We need the piece that closes a robot's bumper from below and guides it on the chassis. Datum: robot centre on the floor, front −y, z up.

The bumper's foot has radius 162.5 and ends at z 15.5, with eight bosses at radius 155.5, 11°, 30.5°, 56° and 84° to each side of the front, each with a 1.7 mm hole. The chassis has four fan-shaped windows, 2 mm thick from z 16 up. They let a 4 mm round move 4 mm back, or 2.7 aside and 2.3 back; at rest it stands at (±56,−139.5) and (±150.5,−3). Floor sensors look down at (±7.2,−146) and (±141,−38), and must see past the strip over the whole stroke. The robot weighs 3.3 kg and hits furniture at 0.3 m/s. Yearly number: 100,000.

The strip is a flat arc of ABS, moulded with a plain two-part tool. It is 2.5 mm thick, runs from radius 148 to 162.5 and ends at y 14. Its outer lower edge is bevelled.

Four pegs of 4 mm rise through the chassis windows to z 18, with tapered tips that find them. The strip's top lies 0.5 mm below the chassis floor, so it floats freely.

A collision brings 0.15 J. If the parts spring by 1 mm at the stop, the peak is 300 N. On four pegs, 75 N acts 1.5 mm above each root: 113 N mm over 6.3 mm³ is 18 MPa. A slanting hit on two doubles that and must be tested. It makes 36 MPa, and ABS yields at about 40. At a sharp root repeated hits start cracks, so each root has a radius of 0.3 mm. It leaves 0.2 mm of the 0.5 mm under the chassis, and fits in the 0.32 mm between the front pegs and the strip's inner edge. The test is made on pegs with that radius.

Bays are cut out at the sensors. The front one is 34 wide and reaches back from y −152.2, so after 4 mm of stroke its edge is still clear of the lenses. Eight counterbored holes take the screws.

The model, in OpenSCAD:

```openscad
// Bumper strip.

$fn = 96;

WALL = 2;
SMALL_CLEAR = 2.4;
FOOT_R = 162.5;
BUMPER_Z = 15.5;
BAND_END_Y = 14;
STRIP_Z = 13;
STRIP_R = 148;
STRIP_SCREW_R = 155.5;
STRIP_ANGLES = [11, 30.5, 56, 84];
TAB_Z = 16;
PEG = 4;
GUIDES = [[56, -139.5], [-56, -139.5], [150.5, -3], [-150.5, -3]];
CLIFFS = [[7.2, -146, 0], [-7.2, -146, 0], [141, -38, 75], [-141, -38, -75]];
PEG_ROOT_R = 0.3;  // it stays under the chassis floor and within the strip's inner edge
SIDES = [1, -1];

module block(x0, x1, y0, y1, z0, z1, r) {
    translate([0, 0, z0])
        linear_extrude(z1 - z0)
            offset(r) offset(delta = -r)
                translate([x0, y0]) square([x1 - x0, y1 - y0]);
}

module band() {
    difference() {
        rotate_extrude($fn = 360)
            polygon([
                [STRIP_R, STRIP_Z],
                [FOOT_R - 2.5, STRIP_Z],
                [FOOT_R, BUMPER_Z - 0.8],
                [FOOT_R, BUMPER_Z],
                [STRIP_R, BUMPER_Z]
            ]);
        translate([-170, BAND_END_Y, 0]) cube([340, 170 - BAND_END_Y, 30]);
    }
}

module peg() {
    // Rounded roots, as repeated hits would crack sharp ones
    root = PEG / 2 + PEG_ROOT_R;
    rotate_extrude()
        polygon(concat(
            [[0, BUMPER_Z - 1], [root, BUMPER_Z - 1]],
            [for (a = [270:-22.5:180])
                [root + PEG_ROOT_R * cos(a), BUMPER_Z + PEG_ROOT_R + PEG_ROOT_R * sin(a)]],
            [
                [PEG / 2, TAB_Z + WALL - 0.5],
                [PEG / 2 - 0.5, TAB_Z + WALL],
                [0, TAB_Z + WALL]
            ]
        ));
}

// Bays that keep the cliff sensors' view open over the whole stroke
module bays() {
    block(-17, 17, CLIFFS[0][1] - 6.2, -140, 10, 20, 2);
    for (i = [2, 3])
        translate([CLIFFS[i][0], CLIFFS[i][1], TAB_Z + 1])
            rotate(CLIFFS[i][2])
                block(-11, 11, -5.8, 5, -7, 3, 2);
}

// Angles run from the robot's front toward its left
module strip_screws() {
    for (s = SIDES, a = STRIP_ANGLES)
        rotate(s * a)
            translate([0, -STRIP_SCREW_R, 10]) {
                cylinder(d = SMALL_CLEAR, h = 10);
                cylinder(d = 4.7, h = STRIP_Z + 1.3 - 10);
            }
}

difference() {
    union() {
        band();
        for (at = GUIDES) translate(at) peg();
    }
    bays();
    strip_screws();
}
```
